The elbow link of a robot arm holds two drives with crossing axes. Datum: J3, horizontal and across the arm, where it meets the forearm's middle plane; x forward, z up.

J3's reducer seats on the right, 80 mm from that plane: flange 160, spigot 134, fifteen M6 on a 147 circle. Its motor enters from the left, axis at x 68.75, flange face 18 mm right of the plane, pilot 70.

J4 runs forward at z 215. Its bearing, 157 mm outside, seats at x 243 with sixteen M5 on a 141 circle. Below it hangs J4's gear case, tilted 12° about J4 so that it swings to the left: a flat seat 100 mm from J4's axis, with a 36 mm bore at x 185, 20 mm to the left along the seat. A seal plate closes J4's gear room from the rear at x 144: spigot 152, six M5 on a 164 circle.

J3's peak is 1,200 N m. The link swings at the end of an 840 mm arm, so mass matters. Both gear rooms hold grease. Coolant mist, 4,000 a year.

Every kilogram here loads the shoulder at 840 mm, so the housing is aluminium, A356. Two closed gear rooms at right angles need cores, which points to sand casting with 1° of draft.

The shape follows the two axes: a flat box round J3 and a barrel round J4, tapering from 216 mm at the rear to 161 at the bearing. A web 42 mm thick joins them on the right, where J3's reducer brings in the load. At its throat the web is about 130 mm wide, so 1,200 N m gives 1.2 × 10⁶ × 6 / (42 × 130²), about 10 MPa.

The web stands to one side of the barrel's axis, so the barrel would sway sideways on it. A rib across the throat braces it.

The gear case gets a machined land and a bored register; behind the land the casting stands 2 mm clear of it. The seats of each axis are bored in line. Grease ports open into both rooms.

CAD program (build123d, mm):

```python
"""Elbow housing."""

import math
from dataclasses import dataclass, replace
from functools import cache
from types import SimpleNamespace as Sizes
from build123d import *

PITCH = {3: 0.5, 4: 0.7, 5: 0.8, 6: 1.0, 8: 1.25, 10: 1.5, 12: 1.75, 16: 2.0, 24: 1.5}  # M24 is fine
CLEARANCE = {3: 3.4, 4: 4.5, 5: 5.5, 6: 6.6, 8: 9, 10: 11, 16: 18}
CAP_HEAD = {3: 5.5, 4: 7, 5: 8.5, 6: 10, 8: 13, 10: 16, 16: 24}  # ISO 4762
HEX_KEY = {3: 2.5, 4: 3, 5: 4, 6: 5, 8: 6, 10: 8, 16: 14}
COUNTERBORE = {3: 6.5, 4: 8, 5: 10, 6: 11, 8: 15, 10: 18, 16: 34}
LEAD_IN, CLAMP_WALL = 0.5, 2.5
CLAMP_POST = 30
DRAFT_ANGLE = 1  # of sand-cast walls, from the parting
DRAFT = math.tan(math.radians(DRAFT_ANGLE))
CUT, COMMON = Mode.SUBTRACT, Mode.INTERSECT


def on_x(x, y=0, z=0, way=1):
    return Plane((x, y, z), x_dir=(0, 1, 0), z_dir=(way, 0, 0))


def on_y(y, x=0, z=0, way=-1):
    return Plane((x, y, z), x_dir=(1, 0, 0), z_dir=(0, way, 0))


def on_z(z, x=0, y=0, way=1):
    return Plane((x, y, z), x_dir=(1, 0, 0), z_dir=(0, 0, way))


def within(frame, plane):
    return Plane(frame.location * plane.location)


def polar(r, angle):
    return r * math.cos(math.radians(angle)), r * math.sin(math.radians(angle))


def circle_of(d, count, start=0.0, gap=0.0):
    """Places on a pitch circle, less those within gap degrees of +x."""
    angles = [(start + 360 * k / count) % 360 for k in range(count)]
    return [polar(d / 2, a) for a in angles if min(a, 360 - a) >= gap]


def grid_of(w, h):
    return [(w / 2, h / 2), (-w / 2, h / 2), (-w / 2, -h / 2), (w / 2, -h / 2)]


def both_sides(half):
    return [*half, *((p[0], -p[1], *p[2:]) for p in reversed(half))]


def oblong(x0, x1, y0, y1, r=0):
    return [(x0, y0, r), (x1, y0, r), (x1, y1, r), (x0, y1, r)]


@dataclass
class Holes:
    """Like holes in a face, whose normal points out of the metal."""

    face: Plane
    at: list
    d: float
    depth: float
    thread: float = 0  # tapped length
    sink: float = 0  # depth of the counterbore
    sink_d: float = 0
    reamed: bool = False
    point: float = 140  # of the drill

    def on(self, frame):
        return replace(self, face=within(frame, self.face))

    @property
    def drill(self):
        return round(self.d - PITCH[self.d], 2) if self.thread else round(self.d - 0.2, 1) if self.reamed else self.d

    def cutters(self):
        r = self.drill / 2
        steps = [(self.sink_d / 2, self.sink)] if self.sink else []
        steps += [(self.d / 2, self.thread or self.depth - 1)] if self.thread or self.reamed else []
        side, top = [], 0
        for radius, depth in [*steps, (r, self.depth)]:
            side, top = [*side, (radius, -top), (radius, -depth)], depth
        tool = spun([(0, 0), *side, (0, -self.depth - r / math.tan(math.radians(self.point / 2)))])
        return [tool.moved(self.face.location * Pos(*p)) for p in self.at]


def tapped(face, at, size, length):
    return Holes(face, at, size, length + 2.5 * PITCH[size], thread=length)


@dataclass
class Seat:
    """A round machined recess: face is its floor, and its wall rises by depth."""

    face: Plane
    d: float
    depth: float
    fit: bool = False  # H7, with a lead-in

    def on(self, frame):
        return replace(self, face=within(frame, self.face))

    def cutters(self):
        r = self.d / 2
        mouth = [(r, self.depth - LEAD_IN), (r + LEAD_IN, self.depth)] if self.fit else [(r, self.depth)]
        return [spun([(0, 0), (r, 0), *mouth, (0, self.depth)], self.face)]


@dataclass
class Screws:
    """Like cap screws: face lies under their heads, grip is what they clamp, sink how deep the heads lie."""

    name: str
    face: Plane
    at: list
    size: int
    length: int
    grip: float
    sink: float = 0

    def on(self, frame, name=None):
        return replace(self, face=within(frame, self.face), name=name or self.name)

    @property
    def clear(self):
        depth = self.sink + self.grip + 0.5
        return Holes(self.face.offset(self.sink), self.at, CLEARANCE[self.size], depth, 0, self.sink, COUNTERBORE[self.size])

    @property
    def tapped(self):
        return tapped(self.face.offset(-self.grip), self.at, self.size, self.length - self.grip + 2 * PITCH[self.size])

    @property
    def copies(self):
        return copies(self.name, len(self.at))

    def placed(self, link):
        return [link * self.face.location * Pos(*p) * make_cap_screw(self.size, self.length) for p in self.at]


@dataclass
class Clamp:
    """A cable clamp on its screw, and on a post if that has a height: face is the tapped face, with x toward the bundle."""

    face: Plane
    d: int
    post: int = 0

    @property
    def seat(self):
        return self.face.offset(self.post)

    @property
    def eye(self):
        return within(self.seat, on_y(0, self.d / 2 + 9, self.d / 2 + CLAMP_WALL, way=1))

    @property
    def tapped(self):
        return tapped(self.face, [(0, 0)], 6, 12)


def grease_port(face, depth):
    return Holes(face, [(0, 0)], 8, depth, thread=11)


def copies(name, count):
    return [f"{name}-{k + 1}" for k in range(count)]


ELBOW_RISE = 215
MEDIUM_MOTOR = Sizes(flange=(90, 14), thick=10, body=84, corner=44, stator=105, brake=132, cap=(66, 156), pilot=(70, 4), circle=100, screw=(6, 20),
                     shaft=(16, 33), seat=12, key=5, end_screw=(5, 12), washer=22, rotor=(56, 75), plugs=("Mega-Fit 2x3", "Micro-Fit 2x4"), block=(44, 19), gasket=72)
SMALL = Sizes(od=160, spigot=134, carrier=120, flange=(6, 26), length=42, sun=(80, 24, 48), tube=(35, 40), gaskets=(66, 109),
              module=1.25, wheel=84, pinion=26, teeth=(56, 66), ratio=32, room=(114, 69), pinion_room=(42, 46.5),
              bearing=(50, 65, 7), seal=(40, 52, 7), face=88, motor=MEDIUM_MOTOR,
              carrier_screws=Screws("", on_z(32), circle_of(97, 12, 15), 8, 45, 32, 10),
              case_screws=Screws("", on_z(70), circle_of(147, 18, 0, 30), 6, 55, 44, 18),
              wheel_screws=Screws("", on_z(61), circle_of(73, 6), 4, 20, 13, 5))
ARM_Y = -106  # the carrier of J3's reducer seats here
J3 = on_y(ARM_Y, way=1)


def centres(j):
    return j.module * (j.wheel + j.pinion) / 2


def motor_screws(name, motor, seat):
    return Screws(name, seat.offset(motor.thick), circle_of(motor.circle, 4, 45), *motor.screw, motor.thick)


def gear_case_seats(j, frame, room_end, wall_end):
    """Register, gear room, bearing seat, seal seat and cable bore in the link that holds a reducer's case."""
    bearing_end = room_end + j.bearing[2]
    steps = [(j.spigot, j.length + 0.5, True), (j.room[0], room_end, False), (j.bearing[1], bearing_end, True),
             (j.seal[1] + 4, bearing_end + 1, False), (j.seal[1], bearing_end + 1 + j.seal[2], True), (j.tube[1] + 3, wall_end, False)]
    tops = [j.flange[1], *(end for _, end, _ in steps)]
    seats = [Seat(on_z(end, way=-1), d, end - top, fit) for (d, end, fit), top in zip(steps, tops)]
    return [seat.on(frame) for seat in (Seat(on_z(j.flange[1], way=-1), j.od + 7, 8), *seats)]


def motor_seats(j, seat):
    d, depth = j.motor.pilot
    deep = j.face - j.pinion_room[1]
    return [Seat(seat.offset(-depth - 0.5), d, depth + 0.5, True), Seat(seat.offset(-deep), j.pinion_room[0], deep - depth - 0.5)]


SMALL_BUFFER = (26, 12, 12, 14)
PACK_D = 37
J3_BUFFER = (104, 14)  # radius and angle on the elbow housing
J4_HYPOID = Sizes(module=1.75, ring=45, starts=3, d=16, offset=-20, face=(116, 146), thread=(52, 75), neck=19.5, journal=82, thrust=104.5, wheel=131)
ELBOW_BOX, ELBOW_RIM_Y, ELBOW_PARTING = both_sides([(-87.5, -87.5, 50), (136.5, -78.5, 52)]), 26, on_y(0)
J3_MOTOR = within(J3, on_z(SMALL.face, centres(SMALL)).rotated((0, 0, 90)))
ELBOW_WEB = [(30, -80, 0), (150, -74, 150), (254, 60, 140), (254, 116, 6), (245, 130, 10), (245, 150, 0), (152, 150, 0), (108, 86, 20), (30, 70, 0)]
ELBOW_WEB_Y, WEB_PARTING_Y = (-72, -30), -54
THROAT_RIB, THROAT_RIB_Y = [(52, 66, 121, 10), (124, 137, 153, 7)], (-60, 24)  # (z, rear x, front x, r); it braces the barrel sideways
WEB_PAD = within(on_y(-78, 164, 45), Plane.XY.rotated((0, 0, 51)))
BARREL = [(0, 70), (108, 70), (108, 172), (101, 210), (90, 240), (82, 259), (80.5, 262), (0, 262)]  # (r, z) along J4
BARREL_CREST = [(60, 270, 0), (227, 270, 0), (227, 296, 0), (139, 344, 0), (60, 344, 0)]  # (x, z, r)
CREST_Z, ELBOW_PAD_Z = 332, 95
CREST_SECTION = [(-92, 262, 0), (92, 262, 0), (36, CREST_Z, 0), (-36, CREST_Z, 0)]
REAR_POCKET, REAR_POCKET_FLOOR = oblong(-58, -24, -34, 34, 10), on_x(-83, way=-1)
BARREL_SKIRT = [(-76, 117, 10), (28, 117, 10), (96, 150, 10), (80, 215, 0), (-76, 215, 0)]  # (y, z, r)
J4_ON_ARM = on_x(-16)
J4 = on_x(J4_ON_ARM.origin.X, 0, ELBOW_RISE)
REAR_SLANT = 10
REAR_FACE = Plane((102, 0, ELBOW_RISE), x_dir=(0, 1, 0), z_dir=(-polar(1, REAR_SLANT)[0], 0, -polar(1, REAR_SLANT)[1]))
REAR_RING = (166, 212, 4)
J4_SLANT = 12
J4_SIDE = Plane(Pos(0, 0, ELBOW_RISE) * Rot(J4_SLANT, 0, 0))  # the drive hangs down and outward
J4_BEARING = Sizes(bore=80, split=120, od=157, inner=(258, 282), outer=(259, 279))
J4_SEAL = (110, 128, 9)
SEAL_PLATE_X = (146, 160)
J4_SHAFT_AT = (185, -J4_HYPOID.offset)
J4_SPIGOT = 36
J4_CASE_Z = (-100, -150, -160)  # seat on the housing, joint, motor face
J4_SHAFT = within(J4_SIDE, on_z(0, *J4_SHAFT_AT, way=-1))
J4_CASE = [(135, -30, 50), (243, -30, 12), (243, 66, 14), (210, 99, 10), (135, 99, 6)]
J4_CASE_RELIEF, J4_CASE_GAP = [(128, 30), (128, -37), (184, -37)], 2  # behind its land the gear case stands clear of the casting
J4_COVER_Y, J4_COVER_WALL = (100, 136), 3
J4_CHEEK = [(269, -53, 8), (178, -43, 8), (112, -59, 8), (120, -99, 8), (267, -99, 8)]
J3_CASE_SCREWS = SMALL.case_screws.on(J3, "J3 case screw")
J3_MOTOR_SCREWS = motor_screws("J3 motor screw", MEDIUM_MOTOR, J3_MOTOR)
J3_BUFFER_SEAT = tapped(on_y(-80, *polar(*J3_BUFFER)), [(0, 0)], SMALL_BUFFER[2], 17)
ELBOW_HOOD_WALL = 3
ELBOW_HOOD_SCREWS = Screws("Elbow hood screw", on_y(ELBOW_RIM_Y + ELBOW_HOOD_WALL, way=1), both_sides([(-52, 75), (88, 72)]), 5, 12, ELBOW_HOOD_WALL)
ELBOW_CLAMP = Clamp(on_y(ARM_Y + SMALL.face, -8, 44, way=1).rotated((0, 30, 0)), 13, CLAMP_POST)
ELBOW_POSTS = [on_y(ARM_Y + SMALL.face, *p, way=1) for p in ((-26, -31), (-56, -14))]
WEB_CLAMP = Clamp(on_y(ELBOW_WEB_Y[0], 196, 58).rotated((0, -90, 0)), PACK_D)
J3_GREASE = [grease_port(on_x(-83, ARM_Y + 60, 13, way=-1), 32), grease_port(on_z(-84, 0, ARM_Y + 60, way=-1), 31)]
J4_GREASE = grease_port(within(Plane(Pos(174, 0, ELBOW_RISE) * Rot(-32, 0, 0)), on_z(106)), 32)
REAR_RING_SCREWS = Screws("Rear ring screw", REAR_FACE.offset(REAR_RING[2]), circle_of(201, 8, 22.5), 4, 10, REAR_RING[2])
SEAL_PLATE_SCREWS = Screws("Seal plate screw", on_z(SEAL_PLATE_X[0] + 6, way=-1), circle_of(164, 6), 5, 16, 8)
J4_BEARING_SCREWS = Screws("J4 bearing screw", on_z(272), circle_of(141, 16, 11.25), 5, 25, 13, 7)
J4_CASE_SCREWS = Screws("J4 gear case screw", within(J4_SIDE, on_z(J4_CASE_Z[2] + 7, way=-1)), [(232, 20), (232, -58), (142, -57)], 6, 65, 53, 7)
J4_COVER_SCREWS = Screws("J4 cover screw", within(J4_SIDE, on_y(J4_COVER_Y[0] + J4_COVER_WALL, way=1)), [(166, 84), (236, 84)], 5, 12, J4_COVER_WALL)


def outline(corners, inset=0.0, plane=Plane.XY):
    """A closed wire through corners (x, y, radius), moved inward by inset."""
    points = [Vector(c[0], c[1]) for c in corners]
    hand = math.copysign(1, sum(a.cross(b).Z for a, b in zip(points, points[1:] + points[:1])))
    bends = []
    for k, (p, corner) in enumerate(zip(points, corners)):
        u, v = (points[k - 1] - p).normalized(), (points[(k + 1) % len(points)] - p).normalized()
        half, middle = math.acos(u.dot(v)) / 2, (u + v).normalized()
        convex = math.copysign(1, hand * v.cross(u).Z)
        p += middle * (convex * inset / math.sin(half))
        r = max(corner[2] - convex * inset, 1) if len(corner) > 2 and corner[2] else 0
        bends.append((p + u * (r / math.tan(half)), p + middle * (r / math.sin(half) - r), p + v * (r / math.tan(half))))
    edges = []
    for bend, following in zip(bends, bends[1:] + bends[:1]):
        if (bend[0] - bend[2]).length > 1e-6:
            edges.append(Edge.make_three_point_arc(*map(plane.from_local_coords, bend)))
        edges.append(Edge.make_line(plane.from_local_coords(bend[2]), plane.from_local_coords(following[0])))
    return Wire(edges)


def sketch(corners, plane=Plane.XY, inset=0.0):
    return Face(outline(corners, inset, plane))


def slab(corners, plane, z0, z1, inset=0.0):
    return Solid.extrude(sketch(corners, plane.offset(z0), inset), plane.z_dir * (z1 - z0))


def rod(d, z0, z1, plane=Plane.XY):
    return Solid.make_cylinder(d / 2, z1 - z0, plane.offset(z0))


def half_section(profile):
    return Face(Wire.make_polygon([(r, 0, z) for r, z in profile]))


def spun(profile, plane=Plane.XY):
    return Solid.revolve(half_section(profile), 360, Axis.Z).moved(plane.location)


def lofted(sections, inset=0.0, ruled=True):
    return Solid.make_loft([outline(corners, inset, plane) for plane, corners in sections], ruled)


def tapered(corners, parting, z0, z1):
    """A slab that has this outline at the parting, and is drafted from there."""
    return Solid.make_loft([outline(corners, DRAFT * abs(z), parting.offset(z)) for z in (z0, *[0] * (z0 < 0 < z1), z1)], True)


def beyond(plane, size=1500):
    return slab(oblong(-size, size, -size, size), plane, 0, size)


def below(z, parting):
    """What lies under a top face that is drafted both ways from an upright parting."""
    return tapered(oblong(-400, 400, z - 100, z), parting, -200, 200)


RECESS = ELBOW_RIM_Y - ARM_Y - SMALL.face
ELBOW_SEATS = [*gear_case_seats(SMALL, J3, SMALL.room[1], SMALL.face + 1), Seat(J3.offset(SMALL.face), 162, RECESS), Seat(J3_MOTOR, 120, RECESS),
               *motor_seats(SMALL, J3_MOTOR),
               Seat(J4.offset(J4_BEARING.outer[0]), J4_BEARING.od, 3, True), Seat(J4.offset(246), J4_SEAL[1], 13, True), Seat(J4.offset(237), 118, 9),
               Seat(within(J4, on_z(SEAL_PLATE_X[1], way=-1)), 188, 66), Seat(within(J4, on_z(238, way=-1)), 152, 238 - SEAL_PLATE_X[1]),
               Seat(J4_SHAFT.offset(60), J4_SPIGOT, 40, True)]
ELBOW_HOLES = [replace(J3_CASE_SCREWS.clear, depth=20), Holes(within(J3, on_z(SMALL.flange[1], way=-1)), J3_CASE_SCREWS.at, CLEARANCE[6], J3_CASE_SCREWS.grip - 1),
               J3_MOTOR_SCREWS.tapped, J3_BUFFER_SEAT, ELBOW_HOOD_SCREWS.tapped, REAR_RING_SCREWS.tapped,
               SEAL_PLATE_SCREWS.on(J4).tapped, J4_BEARING_SCREWS.on(J4).tapped, J4_CASE_SCREWS.tapped, J4_COVER_SCREWS.tapped,
               ELBOW_CLAMP.tapped, *(tapped(post, [(0, 0)], 6, 12) for post in ELBOW_POSTS), WEB_CLAMP.tapped, *J3_GREASE, J4_GREASE, tapped(WEB_PAD, [(-14, 0), (14, 0)], 6, 12),
               tapped(on_z(CREST_Z, 116), grid_of(44, 44), 6, 10), tapped(on_z(ELBOW_PAD_Z), [(50, -46), (50, -2), (0, -2), (0, -46)], 6, 8)]


@cache
def elbow_housing_body():
    with BuildPart() as barrel:
        add(tapered(BARREL_CREST, ELBOW_PARTING, -100, 100))
        add(slab(CREST_SECTION, on_x(0), 50, 270), mode=COMMON)
        add(spun(BARREL, J4))
        add(slab(BARREL_SKIRT, on_x(0), 60, 200) & tapered(oblong(0, 191, 118, 300), ELBOW_PARTING, -100, 100))
        loft([sketch(J4_CASE, J4_SIDE.offset(J4_CASE_Z[0] + rise), -DRAFT * rise) for rise in (0, 40)], ruled=True)
        add(lofted([(within(J4_SIDE, on_y(40)), [(min(x, 200), z + 95 * (z > -90), r) for x, z, r in J4_CHEEK]), (within(J4_SIDE, on_y(J4_COVER_Y[0])), J4_CHEEK)]))
        add(rod(20, -12, 0, J4_GREASE.face))
        add(rod(20, 0, 12, J4_GREASE.face), mode=CUT)
        add(beyond(REAR_FACE), mode=CUT)
    with BuildPart() as p:
        loft([sketch(ELBOW_BOX, on_y(y), DRAFT * abs(y) + bevelled) for y, bevelled in ((ELBOW_RIM_Y, 0), (0, 0), (-71, 0), (-76, 4))], ruled=True)
        add(spun([(0, SMALL.flange[1]), (SMALL.od / 2 + 1, SMALL.flange[1]), (SMALL.od / 2 + 1.3, 40), (0, 40)], J3))
        add(tapered(ELBOW_WEB, on_y(WEB_PARTING_Y), *(WEB_PARTING_Y - y for y in reversed(ELBOW_WEB_Y))))
        root, tip = THROAT_RIB_Y
        add(lofted([(on_z(z), [(x0 - 2, root, r), (x1 + 2, root, r), (x1, tip, r), (x0, tip, r)]) for z, x0, x1, r in THROAT_RIB]))
        add(Solid.make_cone(15.5, 15, 14, on_y(-66, *polar(*J3_BUFFER))))
        add(lofted([(WEB_PAD.offset(-7), oblong(-25, 25, -11, 11, 6)), (WEB_PAD, oblong(-23, 23, -9, 9, 4))]))
        add(lofted([(on_z(78), oblong(-18, 68, -62, 14, 14)), (on_z(96), oblong(-13, 63, -58, 10, 10))]) & below(ELBOW_PAD_Z, ELBOW_PARTING))
        add(barrel.part)
        seat = J4_SIDE.offset(J4_CASE_Z[0])
        add(slab(J4_CASE, seat, -30, 0, -J4_CASE_GAP), mode=CUT)
        add(slab(J4_CASE, seat, 0, J4_CASE_GAP, -J4_CASE_GAP) & slab(J4_CASE_RELIEF, seat, 0, J4_CASE_GAP), mode=CUT)
    return p.part


@cache
def make_cap_screw(d, length):
    r, edge = CAP_HEAD[d] / 2, d / 10
    with BuildPart() as p:
        revolve(half_section([(0, -length), (d / 2 - 0.5, -length), (d / 2, 0.5 - length), (d / 2, 0), (r, 0), (r, d - edge), (r - edge, d), (0, d)]), Axis.Z)
        with BuildSketch(on_z(d)):
            RegularPolygon(HEX_KEY[d] / 2, 6, major_radius=False)
        extrude(amount=-0.55 * d, mode=CUT)
    return p.part


body = elbow_housing_body() - slab(REAR_POCKET, REAR_POCKET_FLOOR, 0, 7)
seats = ELBOW_SEATS
holes = ELBOW_HOLES

with BuildPart() as p:
    add(body)
    for seat in seats:
        add(seat.cutters(), mode=CUT)
    for group in holes:
        add(group.cutters(), mode=CUT)

result = p.part
```
